A heavy mill door rolls on a fixed round rail of 45 mm diameter. At each end of each door we need a piece that clears dust off the rail ahead of the wheels, and stops the door from being lifted off. There are four per mill, 80 a year.

Take the rail's centre as datum, with y toward the mill and z up. The rail lies on the corner of a channel, whose flange fills everything beyond y 19 and below z −12. A strip 10 mm wide hangs centrally under the rail, from z −22.5 to −52.5. A beam of the door runs above z 40, between y 23 and 38. The door's skirt hangs on the outer side, with its inner face at y −39. The door's end plate stands right beside your piece and carries it.

The door also tilts 12 degrees about the rail, its top away from the mill, and must clear everything in both positions. When it is fully open, the piece at its leading end stands 85 mm past the end of the rail, which has a 2 mm chamfer. The weight rests on the wheels; allow for 300 N of upward pull by hand.

To hold the door down, the piece must reach past the rail's widest point. To slide along, it must pass the strip and the channel. A hook does both: 8 mm S235, laser-cut, with a round bore of 46.2 mm that is open toward the lower inside.

The gap of 0.6 mm round the rail is small enough to scrape off packed dust without rubbing. The mouth measures 37 mm across, so a 45 mm rail can't leave it sideways. With the door fully open, the leading piece is off the rail's end and holds nothing. The trailing one still hooks the rail, and the door weighs over 250 kg, so 300 N can't raise the free end. The rail's chamfer leads the piece back on.

With the door shut, the inner jaw ends at z −8, 4 mm above the flange. When the door tilts, that jaw rises and the outer one swings toward the hanging strip, where 5.3 mm remains. That clears a 3 mm weld bead between strip and rail by 2.3 mm, so the strip can be welded on both sides. For this the outer jaw's lower corner lies at y −27; at y −19 only 1.8 mm would remain, and the jaw would strike the bead. A step in the upper corner passes 2 mm under the door's beam and 3 mm beside it. At 300 N the load doesn't set the thickness.

CAD program (OpenSCAD, mm):

```openscad
// Rail retainer. About the rail: it scrapes off the dust and keeps the door from being lifted off.
// Drawn lying flat: x here is the brief's y, y here is its z, and the thickness runs along the rail.

$fn = 96;

RAIL_D = 45;
RETAINER = [[21, -8], [38, -8, 3], [38, 38], [20, 38], [20, 62, 3], [-38, 62, 3], [-38, -34, 3], [-27, -34], [0, 0]];  // the last slant clears the strip's weld with the door tilted
RETAINER_T = 8;
RETAINER_PLAY = 0.6;
eps = 0.01;

function unit(v) = v / norm(v);
function xy(c) = [c[0], c[1]];

// The arc that rounds a square corner p, with a and b the directions to its neighbours.
function corner_arc(p, a, b, r) =
    let (steps = ceil($fn / 4))
    [for (i = [0:steps])
        let (t = 90 * i / steps)
        p + r * (a * (1 - sin(t)) + b * (1 - cos(t)))];

// A polygon of corners [u, v] or rounded square corners [u, v, radius].
module outline(corners) {
    n = len(corners);
    polygon([
        for (i = [0:n - 1])
            let (
                c = corners[i],
                p = xy(c),
                a = unit(xy(corners[(i + n - 1) % n]) - p),
                b = unit(xy(corners[(i + 1) % n]) - p)
            )
            each len(c) == 2 ? [p] : corner_arc(p, a, b, c[2])
    ]);
}

// Round holes through a plate of thickness t.
module holes(points, d, t) {
    for (p = points)
        translate([p[0], p[1], -eps])
            cylinder(d = d, h = t + 2 * eps);
}

module retainer() {
    difference() {
        linear_extrude(height = RETAINER_T)
            outline(RETAINER);
        holes([[0, 0]], RAIL_D + 2 * RETAINER_PLAY, RETAINER_T);
    }
}

retainer();
```
